The left end of a three-pole switch needs a plate that closes its stack of housings, clears a 24.9 mm shaft stub and carries that end on the cabinet panel, 80 mm behind the shaft. It sits in a housing recess 86.6 mm high and 2 mm deep, whose floor is 82 mm left of the switch's middle and which runs from 44.8 mm in front of the shaft to the housing's open rear, 47 mm behind it; M5 tie rods pass 31.5 mm above and 38.5 mm below the shaft, and two M6 panel screws sit 89 mm left of the middle, 27 mm above and below shaft height. A 390 N push on the lever toward the panel can put 26 Nm about the shaft into this plate (half of 390 N x 133 mm) and lift it off the panel with 220 N (390 x 101 / 178), it must earth the rods, and its outline must also fit the right end, turned over; we need 20,000 a year.

One stamped and bent piece of 2 mm S355 does the closing, carrying and earthing. It fills the recess flush, and its 86 mm height keys it against turning. Zinc plating protects it and keeps the earth path to the panel conductive.

The foot turns outward to reach the screws. Just behind the housing the plate first steps 6.5 mm inward. Without that step, the foot's bend would run 2 mm into the screw slots. With it, 4.5 mm of flat remains. The slots are 8 mm wide and open at the edge, so this end can slide under screws already started.

The worst screw carries 26 Nm / 54 mm + 110 N = 590 N, 12.5 mm from the upright leg. Over half the plate's height that gives 590 x 12.5 / (43 x 2² / 6) = 260 MPa, below the 355 MPa yield.

The rod holes are slots reaching from 31.5 to 38.5 mm on both sides of the shaft, so the blank fits either way up. The 25.3 mm bore leaves the stub 0.2 mm all round.

CAD program (build123d, mm):

```python
"""End plate, drawn flat. The origin is on the shaft's axis at half the plate's thickness, 83 mm left of the switch's middle.
X points up, Y back to the panel and Z outward, to the left."""

from build123d import *

BODY = 94
FACE = BODY / 2
RODS = [(0, 31.5), (0, -38.5)]
ROD_HOLE = 5.5
PLATE_BORE = 25.3
PLATE_T, PLATE_H, PLATE_R, PLATE_FRONT, PLATE_CORNER = 2, 86, 3, -44.5, 2
PANEL, JOGGLE, FOOT_OUT, FOOT_CORNER = 80, 6.5, 12, 5
FOOT_SLOT, FOOT_SLOT_DEEP, FOOT_PITCH = 8, 10, 54
PLATE = [(PLATE_FRONT, 0), (FACE + 3, 0), (FACE + 3 + JOGGLE, -JOGGLE), (PANEL - PLATE_T / 2, -JOGGLE), (PANEL - PLATE_T / 2, FOOT_OUT)]
ROD_SLOT = [abs(y) for _, y in RODS]


def bent(line, thickness, radius, width):
    """A strip bent along its middle line, given as (y, z) corners."""
    with BuildPart() as strip:
        with BuildLine(Plane.YZ) as path:
            FilletPolyline(line, radius=radius + thickness / 2)
        with BuildSketch(Plane.XZ.offset(-line[0][0])):
            Rectangle(width, thickness)
        sweep(path=path.wire())
    return strip.part


bore = PLATE_BORE

with BuildPart() as plate:
    add(bent(PLATE, PLATE_T, PLATE_R, PLATE_H))
    fillet(plate.edges().filter_by(Axis.Z).group_by(Axis.Y)[0], PLATE_CORNER)
    fillet(plate.edges().filter_by(Axis.Y).group_by(Axis.Z)[-1], FOOT_CORNER)
    with BuildSketch():
        Circle(bore / 2)
        with PolarLocations(sum(ROD_SLOT) / 2, 2):
            SlotCenterToCenter(ROD_SLOT[1] - ROD_SLOT[0], ROD_HOLE)
    extrude(amount=PLATE_T, both=True, mode=Mode.SUBTRACT)
    with BuildSketch(Plane.XZ.offset(-PANEL)):
        with Locations((-FOOT_PITCH / 2, FOOT_OUT), (FOOT_PITCH / 2, FOOT_OUT)):
            SlotOverall(2 * FOOT_SLOT_DEEP, FOOT_SLOT, rotation=90)
    extrude(amount=PLATE_T, mode=Mode.SUBTRACT)

result = plate.part
```
